Our carriage runs on four grooved rollers, and each needs its height trimmed at assembly by at least 0.8 mm up or down. Design the piece that carries a roller and does this.

Datum is the carriage plate's face, with a 10.2 mm hole for an M10 bolt. The roller's inner ring is 20 mm in bore and 22.6 mm wide, and must start 5.7 mm from the plate. A washer 25 mm across lies on the ring's far side, and the bolt clamps everything together. Only the gap between plate and roller can be reached for adjusting, with the bolt slack.

A roller carries up to 410 N in a bump. Overspray and rain reach it. Four rollers per cart, 80 pieces a year.

A bush whose hole lies 1 mm off centre moves the roller 1 mm up or down when it is turned on the fixed bolt, a little more than the 0.8 mm asked. In a slotted hole, friction would have to hold the full 410 N; here the load turns the bush with only 410 × 0.001 = 0.4 N m, which the clamped bolt holds.

The shank is 19.98 mm for the 20 mm ring. A 28 mm collar, 5.7 mm thick, sets the ring's distance from the plate. The whole bush is 27.9 mm long, 0.4 mm short of the ring's far face, so the washer clamps the ring and not the bush.

The 10.2 mm bore leaves 3.9 mm of wall at its thinnest, ample for 410 N in S235. A 3 mm radial hole in the collar takes a pin spanner, since only the rim can be reached. It sits on the thick side.

The bush is turned from bar, then drilled off centre and zinc-plated.

The part in build123d (millimetres):

```python
"""Eccentric bush."""

from build123d import *

SOCKET_D = 90
SOCKET_WALL = 4
SOCKET_Y = -64
CELL = 40
POST_FRONT = SOCKET_Y + SOCKET_D / 2 - SOCKET_WALL - CELL
BEAM_D = 2 * CELL
BEAM_BACK = POST_FRONT - CELL
BEAM_FRONT = BEAM_BACK - BEAM_D
SHAFT_OUT = 25
SHAFT_Y = BEAM_FRONT - SHAFT_OUT
PLATE_BACK = -225
ROLLER_BORE = 20
ROLLER_HUB = 22.6
BUSH_COLLAR = 28
ECCENTRIC = 1
BUSH_BORE = 10.2
BUSH_PIN_HOLE = 3
X, Y, Z = Vector(1, 0, 0), Vector(0, 1, 0), Vector(0, 0, 1)


def at(origin, z=Z, x=None):
    """A place whose z axis, and if given its x axis, point these ways."""
    return Plane(origin, z_dir=z, x_dir=x if x is not None else (Y if abs(Vector(z).X) > 0.7 else X - Vector(z) * Vector(z).X)).location


class Bore(BasePartObject):
    """A hole from the current place down its z axis."""

    def __init__(self, d, depth):
        super().__init__(Solid.make_cylinder(d / 2, depth + 1, Plane.XY.offset(-depth)), mode=Mode.SUBTRACT)


class Turned(BasePartObject):
    """A solid of revolution about z, from its half section as (radius, z)."""

    def __init__(self, outline, mode=Mode.ADD):
        super().__init__(Solid.revolve(Face(Wire.make_polygon([(r, 0, z) for r, z in outline])), 360, Axis.Z), mode=mode)


BUSH_GAP = SHAFT_Y - ROLLER_HUB / 2 - PLATE_BACK


def bush_outline():
    r, length = ROLLER_BORE / 2 - 0.01, BUSH_GAP + ROLLER_HUB - 0.4
    return [(0, 0), (BUSH_COLLAR / 2 - 0.4, 0), (BUSH_COLLAR / 2, 0.4), (BUSH_COLLAR / 2, BUSH_GAP), (r, BUSH_GAP), (r, length - 0.6), (r - 0.6, length), (0, length)]


with BuildPart() as bush:
    Turned(bush_outline())
    with Locations(at((ECCENTRIC, 0, 0), -Z)):
        Bore(BUSH_BORE, BUSH_GAP + ROLLER_HUB)
    with Locations(at((-BUSH_COLLAR / 2, 0, BUSH_GAP / 2), -X)):
        Bore(BUSH_PIN_HOLE, BUSH_COLLAR / 2)  # for the pin spanner that turns it

result = bush.part
```
